Each axis of a camera gimbal has a driver board that is fixed to a metal face, and this part is the lower half of its case. With that face as z = 0, the board's underside lies at 4 mm. The board measures 32 x 36 x 1.2 mm, and its solder joints need 2 mm free below it. Two M2.5 screws, 14.5 mm either side of the centre along the 36 mm side, pass through the case's upper half, the board and this part into the metal. The upper half meets this one at z = 4 mm, with an outline of 36 x 40 mm and 3 mm corners. The case weighs little and the loads are slight, but the board carries 22.2 V and must never touch the metal. The firm needs 9,000 a year.

Insulation is the main task, so the tray is plastic: PC-ABS, moulded, which holds its shape near warm electronics.

It is a shallow dish 4 mm high with a 1.5 mm floor and walls. That leaves 2.5 mm under the board, against the 2 mm its joints need, and a closed floor between the joints and the metal.

Two bosses rise to the rim and carry the board at the screws, so tightening them presses the board on solid plastic and can't bend it. The bosses run into the side walls, which stiffens them and helps them fill. Their holes are 2.7 mm, clear of the M2.5 screws.

The walls have 1° of draft from the rim, where the outline is the full 36 x 40 mm and matches the upper half. No clips are needed, since the two screws hold the whole stack.

The part in CadQuery (millimetres):

```python
"""Driver tray."""

import cadquery as cq

CLEAR = {2.5: 2.7, 3: 3.2, 4: 4.1}
DRAFT = 1
CASE = (36, 40, 15)
CASE_WALL = 1.5
CASE_SPLIT = 4
CASE_SCREW_Y = 14.5


def rounded(width, height, radius):
    return cq.Sketch().rect(width, height).vertices().fillet(radius)


rim = cq.Plane(origin=(0, 0, CASE_SPLIT), xDir=(1, 0, 0), normal=(0, 0, -1))
tray = cq.Workplane(rim).placeSketch(rounded(*CASE[:2], 3)).extrude(CASE_SPLIT, taper=DRAFT)
pocket = (
    cq.Workplane(rim)
    .placeSketch(rounded(CASE[0] - 2 * CASE_WALL, CASE[1] - 2 * CASE_WALL, 3 - CASE_WALL))
    .extrude(CASE_SPLIT - CASE_WALL, taper=DRAFT)
)
boss = (  # bosses, tied to the wall
    cq.Workplane("XY", origin=(0, 0, CASE_WALL))
    .placeSketch(rounded(5.4, 7.4, 1.5))
    .extrude(CASE_SPLIT - CASE_WALL, taper=DRAFT)
)
boss_y = CASE_SCREW_Y + 2.4 / 2
holes = (
    cq.Workplane("XY")
    .pushPoints([(0, -CASE_SCREW_Y), (0, CASE_SCREW_Y)])
    .circle(CLEAR[2.5] / 2)
    .extrude(CASE_SPLIT)
)

result = (
    tray.cut(pocket)
    .union(boss.translate((0, -boss_y, 0)))
    .union(boss.translate((0, boss_y, 0)))
    .cut(holes)
)
```
